In a three-axis camera gimbal this arm hangs from the pan motor and carries the roll motor behind the camera. Forty a year.

Datum: the point where the three axes meet; x aft, z up.

- Pan motor: output face at z = 99, facing down, 42 mm across, M3 threads at y = ±13, hollow shaft of 10 mm.
- Roll motor: rear face at x = 92, axis along x, 42 mm across, M3 threads at z = ±13, hollow shaft of 10 mm. Its own lead comes out at y = -15, z = 0.
- Other leads pass through both hollow shafts.
- The camera sweeps a radius of 73 mm about the datum.
- Hanging from the arm: 0.55 kg, centred at x = 10. A 12 g landing makes that 65 N; soft isolators above take off some of the shock.
- Outdoors, -40 to 50 °C.

The arm links two round seats at right angles, past a moving camera. PA12 printed in powder makes it in one light piece.

Each seat is a disc 42 mm across with two 3.4 mm screw holes and a 12 mm bore, so the leads run on from the hollow shafts. The pan seat is 6 mm thick and the roll seat 10. The roll seat's screw heads are sunk 4 mm, so both seats take M3 x 10 screws. A 5 mm hole at y = -15 lets out the roll motor's own lead.

Between the seats runs a slanting bar, 22 mm wide and about 13 thick. Its inner side stays 81 mm from the datum, 8 mm clear of the camera's sweep.

The weakest place is just above the roll seat, where the arm is 10 x 22 mm. If it were 6 mm thick like the pan seat, with 65 N acting 85 mm ahead of it, 5.5 N·m over 132 mm³ would give 42 MPa. Printed PA12 breaks near 48 at room temperature but near 35 at 50 °C, and a sharp inner corner at z = 27, on the stretched side, would raise the stress further. So 6 mm does not stand a full 12 g in the heat. The roll seat and the arm just above it are therefore 10 mm thick, with the extra 4 mm on the aft side, away from the camera, and that corner has a round of 8 mm. With the load now 87 mm ahead, 5.7 N·m over 367 mm³ gives about 15 MPa, less than half of the 35. The isolators should lower the shock, but a drop test has to show it.

CAD program (CadQuery, mm):

```python
"""Pan arm."""

import cadquery as cq

CLEAR = {3: 3.4, 4: 4.5, 5: 5.5, 6: 6.6, 8: 9}  # ISO 273 medium
GIMBAL_MOTOR = (42, 26)
GIMBAL_BORE = 10
GIMBAL_SCREWS = [(0, -13), (0, 13)]
PLATE_Z = 125
ARM_PAD = 6
ROLL_PAD = 10  # the roll seat and the arm just above it, which a hard landing bends most
ROLL_FACE = 92
MOTOR_LEAD = (-15, 0)


def hole(d, start, end, spots, plane):
    return cq.Workplane(plane).workplane(offset=start).pushPoints(spots).circle(d / 2).extrude(end - start)


def motor_pad(start, end, plane):
    """The seat of a gimbal motor."""
    return (
        cq.Workplane(plane)
        .workplane(offset=start)
        .circle(GIMBAL_MOTOR[0] / 2)
        .circle((GIMBAL_BORE + 2) / 2)
        .pushPoints(GIMBAL_SCREWS)
        .circle(CLEAR[3] / 2)
        .extrude(end - start)
    )


def corner(x, z):
    return cq.selectors.NearestToPointSelector((x, 0, z))


top, back = PLATE_Z - GIMBAL_MOTOR[1], ROLL_FACE + ROLL_PAD
arm = (
    cq.Workplane("XZ")
    .polyline([(12, top), (30, top), (back, 36), (back, 18), (ROLL_FACE, 18), (ROLL_FACE, 27), (22, top - 10), (12, top - ARM_PAD)])
    .close()
    .extrude(11, both=True)
    .edges(corner(ROLL_FACE, 27))
    .fillet(8)
    .edges(corner(30, top) + corner(back, 36))
    .fillet(10)
    .union(motor_pad(top - ARM_PAD, top, "XY"))
    .union(motor_pad(ROLL_FACE, back, "YZ"))
    .cut(hole(6.4, ROLL_FACE + ARM_PAD, back, GIMBAL_SCREWS, "YZ"))  # sinks the screw heads, so that both seats take the same screws
    .cut(hole(5, ROLL_FACE, back, [MOTOR_LEAD], "YZ"))
)

result = arm
```
